Two inductive switches report the end positions of a swivel unit, and each needs a target that the user can slide round the output flange and clamp at the angle needed. The flange's rim has a T-shaped groove: floor at radius 12.3 mm, undercut out to 14 mm, rim at 15 mm. Along the axis, from the centre of its 3.4 mm mouth, the undercut reaches 2.8 mm back and 2.4 mm forward, and the gripper's face lies 3.2 mm forward. The target enters through a gap 8 mm wide in the front lip. The switch has a 5 mm barrel and a range of 1.5 mm; its face stands at radius 18.9 mm, its axis 1.4 mm behind the mouth's centre. The target must not shift when the flange stops suddenly. Annual quantity: 1,200.

An inductive switch sees steel at a greater distance than aluminium or brass, so the target is steel, in a free-cutting grade because it is milled, slotted and tapped from small square bar. Nickel plating keeps rust off.

The block is 6 mm wide and 5 mm deep along the axis, so it passes the 8 mm gap and stays under the gripper's face. It reaches radius 18 mm, which leaves 0.9 mm to the switch, within its range of 1.5 mm.

Two side slots form a neck 3.3 mm wide for the 3.4 mm mouth. They are 1.5 mm high and straddle the 1 mm lips. Below them remains a foot that fills the undercut with 0.1 mm to spare on each side.

An M2.5 thread runs through from the top. Its set screw presses on the groove's floor and lifts the foot's corners against the undercut, so one small key clamps the cam at any angle clear of the gap.

CAD program (CadQuery, mm):

```python
"""Cam. Its set screw bears on the groove's floor and lifts its foot against both undercuts.

X runs outward from the flange's axis, Z along that axis toward the gripper. The centre of the groove's mouth is at z = 18.8 (TRACK_Y).
"""

from math import sqrt
import cadquery as cq

TRACK_Y = 18.8
UNDERCUT_D = 28
CAM_W, CAM_R, CAM_BACK, CAM_FRONT = 6, 18, 16.1, 21.1
CAM_FOOT = 12.5
CAM_NECK = 3.3
CAM_SLOT_W = 1.5
CAM_SHOULDER = sqrt(UNDERCUT_D**2 - CAM_W**2) / 2
CAM_THREAD = 2.5
SIDES = (-1, 1)

body = (
    cq.Workplane("XZ")
    .moveTo(CAM_FOOT, CAM_BACK)
    .rect(CAM_R - CAM_FOOT, CAM_FRONT - CAM_BACK, centered=False)
    .extrude(CAM_W / 2, both=True)
)
slots = (
    cq.Workplane("XZ")
    .pushPoints([(CAM_SHOULDER + CAM_SLOT_W / 2, TRACK_Y + side * CAM_NECK) for side in SIDES])
    .rect(CAM_SLOT_W, CAM_NECK)
    .extrude(CAM_W, both=True)
)
screw_hole = (
    cq.Workplane("YZ", origin=(CAM_FOOT, 0, TRACK_Y))
    .circle(CAM_THREAD / 2)
    .extrude(CAM_R - CAM_FOOT)
)

result = body.cut(slots).cut(screw_hole)
```
